A one-year-old grips this piece, on the side of a toy robot's head, and turns it to change the robot's face. Four faces follow at quarter turns, and the ear should look the same at each.

Datum: the shoulder at the end of the hub; distances outward.

- Hub: shoulder Ø19.7 at 0, then a square nose 20 long, 9.4 across at the shoulder and 9.0 at its end, corners 1.
- Pin: a square shank 5.1 across, corners 1.7, stands on the nose's end. Its head, Ø7 × 3.4, has its underside at 25.7 and clamps the ear towards the shoulder.
- Head of the robot: its side comes up to −5.
- Turning takes up to 0.06 N m. A child pulls outward with 90 N, or knocks the outer end sideways with 25 N.
- It will be chewed and dropped.
- 120,000 a year, cheap and light.

Small hands need something deep to hold, and teeth will test it, so the ear is a hollow dome of four round lobes in PP. Four lobes repeat every 90°, as the faces do. They reach 32.5 mm from the axis, where 0.06 N m is less than 2 N.

The wall is 1.3 mm. In the middle a square socket, 9.65 across at its mouth, slides over the nose with 0.25 mm of play. Its end rests on the hub's shoulder, and the pin's head presses on a 1.8 mm floor at the other end, sunk 1.5 mm so that teeth find little edge. At 90 N the head bears on about 11 mm², 8 MPa.

A sideways knock would fold the crown round the pin. Four thin ribs, 0.7 mm, tie the socket to the valleys between the lobes, starting 8 mm inside the rim. The rim round the pin is still the place to watch in testing. The open side faces the head, so the mould needs only a plain core.

CAD program (CadQuery, mm):

```python
"""Ear. z = 0 is its open rim and z runs outward, so the hub's shoulder, the brief's datum, lies at z = 4. EAR_X and HUB_END count from the middle of the robot's head."""

from math import cos, radians, sin, sqrt, tan
import cadquery as cq

DRAFT = 0.6
RIB_DRAFT = 0.5  # ribs stay thinner than the wall, so that the glossy faces don't sink
HUB_END = 74
NOSE_W = 9.4
KEY_PLAY = 0.25
EAR_X, EAR_R, EAR_H, EAR_WALL = 70, 32.5, 31.7, 1.3
EAR_RIB, EAR_RIB_Z = 0.7, 8  # four ribs tie the socket to the valleys, so that a knock on the rim doesn't fold the crown
EAR_ROWS = [(0, 8.5, 16), (14, 8.4, 15.5), (27, 8.1, 14), (40, 7.7, 12), (53, 7.2, 9), (65, 6.3, 6), (74, 5.2, 5), (80, 4, 4)]
EAR_TOP = EAR_H * sin(radians(EAR_ROWS[-1][0]))
TIP_D = 7
TIP_SINK = 1.5
TIP_SHANK = 5.2
TIP_SHANK_R = 1.7


def pad(width, height, r=0, turn=0):
    outline = cq.Sketch().rect(width, height, turn)
    return outline.vertices().fillet(r).reset() if r else outline


def drafted(width, height, tip, root, r=0, turn=0, angle=DRAFT):
    """A prism that has this outline at z = tip and widens toward z = root."""
    by = abs(root - tip) * tan(radians(angle))
    small = pad(width, height, r, turn)
    large = pad(width + 2 * by, height + 2 * by, r + by if r else 0, turn)
    return (
        cq.Workplane("XY")
        .placeSketch(small.moved(cq.Location(cq.Vector(0, 0, tip))), large.moved(cq.Location(cq.Vector(0, 0, root))))
        .loft(ruled=True)
    )


def post(d, tip, root, angle=DRAFT):
    """A round core pin of diameter d at z = tip, which widens upward to z = root."""
    length = root - tip
    cone = cq.Solid.makeCone(d / 2, d / 2 + length * tan(radians(angle)), length, cq.Vector(0, 0, tip), cq.Vector(0, 0, 1))
    return cq.Workplane(obj=cone)


def ear_body(inset=0):
    """A dome of four round lobes."""
    sections = []
    for latitude, lobe, valley in EAR_ROWS:
        up, out = sin(radians(latitude)), cos(radians(latitude))
        height = (EAR_H - inset) * up
        reach = (EAR_R - inset) * out - 0.6 * up * out
        lobe, valley = lobe - inset * out, valley + inset * out
        centre = reach - lobe
        k = (centre + sqrt(2 * (lobe + valley) ** 2 - centre ** 2)) / 2
        x, y = centre + (k - centre) * lobe / (lobe + valley), k * lobe / (lobe + valley)
        low = k - valley / sqrt(2)
        outline = cq.Workplane("XY", origin=(0, 0, height)).moveTo(x, -y)
        for c, s in ((1, 0), (0, 1), (-1, 0), (0, -1)):
            turned = lambda px, py: (c * px - s * py, s * px + c * py)
            outline = (
                outline
                .threePointArc(turned(reach, 0), turned(x, y))
                .threePointArc(turned(low, low), turned(y, x))
            )
        sections.append(outline.close().val())
    return cq.Workplane(obj=cq.Solid.makeLoft(sections))


mouth, floor, socket = HUB_END - EAR_X, EAR_TOP - TIP_SINK - 1.8, NOSE_W + KEY_PLAY
shrink = 2 * (floor - mouth) * tan(radians(DRAFT))

room = ear_body(EAR_WALL).cut(drafted(socket + 2.2, socket + 2.2, mouth, EAR_H, r=2, turn=45))
for turn in (45, -45):
    room = room.cut(drafted(2 * EAR_R, EAR_RIB, EAR_RIB_Z, EAR_H, turn=turn, angle=RIB_DRAFT))

result = (
    ear_body()
    .cut(room)
    .cut(drafted(socket - shrink, socket - shrink, floor, mouth, r=0.7, turn=45))
    .cut(drafted(TIP_SHANK + KEY_PLAY, TIP_SHANK + KEY_PLAY, EAR_TOP - TIP_SINK + 0.1, floor - 0.1, r=TIP_SHANK_R, turn=45))
    .cut(post(TIP_D + KEY_PLAY, EAR_TOP - TIP_SINK, EAR_H, angle=2))
)
```
